A servo's motor drives this compound gear, the first and fastest of three, at 2,200 rpm. It spins in grease on a fixed 2.47 mm pin and passes 0.095 N m at stall.

Measure heights from its lower face, which runs on an 8 mm brass collar. Its neighbours are:

- the motor's pinion: 9 teeth, module 0.3, shift +0.5, 8.85 mm away, toothed from −0.55 to 1.35 mm; ratio 50:9;
- the next wheel: 50 teeth, module 0.3, shift −0.5, 9.45 mm away, from 1.25 to 2.45 mm; ratio 50:13;
- a heavier gear on the same pin, bored 2.5 mm, which rests on top of this one at 2.9 mm and turns far more slowly.

A nylon tower stands 7.85 mm from the axis, and the gear is dropped in past it. Allow 0.4 mm between overlapping wheels at rest. 50,000 a year.

The ratios and centres give a 50-tooth wheel and a 13-tooth pinion, both of module 0.3. The wheel is 15.3 mm across, which passes the tower with 0.2 mm to spare, and 0.8 mm thick, which leaves 0.45 mm under the next wheel.

The pinion's roots stand only 0.48 mm outside the 2.5 mm bore. A pinion pressed into a separate wheel would have to lose some of that to its stub, so both are one piece. Metal injection moulding suits that, and needs no run-out for a hob beside the wheel.

The steel is 16MnCr5, case-hardened against wear at this speed. The bore is reamed before that, with 0.03 mm of play on the pin.

The gear above turns at another speed, so it shouldn't rub on tooth ends. A plain ring, 3.3 mm across and 0.2 mm high, stands above the pinion and carries it at a small radius, where friction has little lever.

The model, in build123d:

```python
"""First gear."""

import math
from collections import namedtuple
from build123d import *

HEAD_PROUD = 0.8
BOTTOM_H = 4
SLEEVE_H = 20.8
Z_BOTTOM = HEAD_PROUD
Z_SLEEVE = Z_BOTTOM + BOTTOM_H
Z_DECK = Z_SLEEVE + SLEEVE_H
Gear = namedtuple("Gear", "module teeth shift thinning root_r")
FIRST_WHEEL = Gear(0.3, 50, -0.5, 0.04, 0.15)
FIRST_PINION = Gear(0.3, 13, 0.5, 0.035, 0.1)
FIRST_FACE = 0.8
SECOND_FACE = 1.2
PRESSURE_ANGLE, TIP_CUT = 20, 0.2  # the pinion's tips are shortened by 0.2 modules, which leaves lands of 0.5 modules
WHEEL_GAP = 0.45
MIDDLE_BORE = 2.5
BORE_BREAK = 0.1
COLLAR_H = 0.25
THRUST_D, THRUST_H = 3.3, 0.2  # the third gear runs on this ring of the first
Z_FIRST = Z_DECK + COLLAR_H
Z_SECOND = Z_FIRST + FIRST_FACE + WHEEL_GAP
Z_THIRD = Z_SECOND + SECOND_FACE + WHEEL_GAP


def polar(radius, angle):
    return radius * math.cos(angle), radius * math.sin(angle)


def tip_radius(gear):
    return gear.module * (gear.teeth / 2 + gear.shift + 1 - TIP_CUT * (gear.shift > 0))


def gear_outline(gear):
    """Involute teeth with rounded roots, the first of them on +x. A wheel's roots are as much shallower as its pinion's tips are shorter."""
    alpha, step = math.radians(PRESSURE_ANGLE), 2 * math.pi / gear.teeth
    pitch_r, tip_r = gear.module * gear.teeth / 2, tip_radius(gear)
    base_r, floor_r = pitch_r * math.cos(alpha), tip_r - gear.module * (2.25 - TIP_CUT)
    thickness = gear.module * (math.pi / 2 + 2 * gear.shift * math.tan(alpha)) - gear.thinning

    def half(r):
        beta = math.acos(min(1, base_r / r))
        return thickness / 2 / pitch_r + math.tan(alpha) - alpha - math.tan(beta) + beta

    # the root's fillet touches the involute or, inside the base circle, the radius under it
    centre_r = floor_r + gear.root_r
    foot_r, fillet_end = math.sqrt(centre_r**2 - gear.root_r**2), half(base_r) + math.asin(gear.root_r / centre_r)
    if foot_r > base_r:
        foot_r, fillet_end = math.hypot(base_r, math.sqrt(centre_r**2 - base_r**2) - gear.root_r), half(centre_r) + gear.root_r / base_r
    radii = [foot_r + (tip_r - foot_r) * share for share in (0, 0.2, 0.4, 0.7, 1)]
    with BuildLine() as tooth:
        for side in (-1, 1):
            flank = [polar(r, side * half(r)) for r in radii]
            RadiusArc(polar(floor_r, side * fillet_end), flank[0], -side * gear.root_r)
            ThreePointArc(*flank[:3])
            ThreePointArc(*flank[2:])
        ThreePointArc(*(polar(tip_r, side * half(tip_r)) for side in (-1, 0, 1)))
        ThreePointArc(*(polar(floor_r, turn) for turn in (fillet_end, step / 2, step - fillet_end)))
    with BuildSketch() as outline:
        add(Face(Wire([edge.rotate(Axis.Z, 360 * k / gear.teeth) for k in range(gear.teeth) for edge in tooth.edges()])))
    return outline.sketch


def bore(d, start, end):
    """A reamed hole with both its edges broken."""
    r, mouth = d / 2, d / 2 + BORE_BREAK
    with BuildPart() as hole:
        with BuildSketch(Plane.XZ):
            Polygon((0, start), (mouth, start), (r, start + BORE_BREAK), (r, end - BORE_BREAK), (mouth, end), (0, end), align=None)
        revolve(axis=Axis.Z)
    return hole.part


length = Z_THIRD - Z_FIRST
with BuildPart() as gear:
    extrude(gear_outline(FIRST_WHEEL), amount=FIRST_FACE)
    extrude(gear_outline(FIRST_PINION), amount=length - THRUST_H)
    Cylinder(THRUST_D / 2, length, align=(Align.CENTER, Align.CENTER, Align.MIN))
    add(bore(MIDDLE_BORE, 0, length), mode=Mode.SUBTRACT)

result = gear.part
```
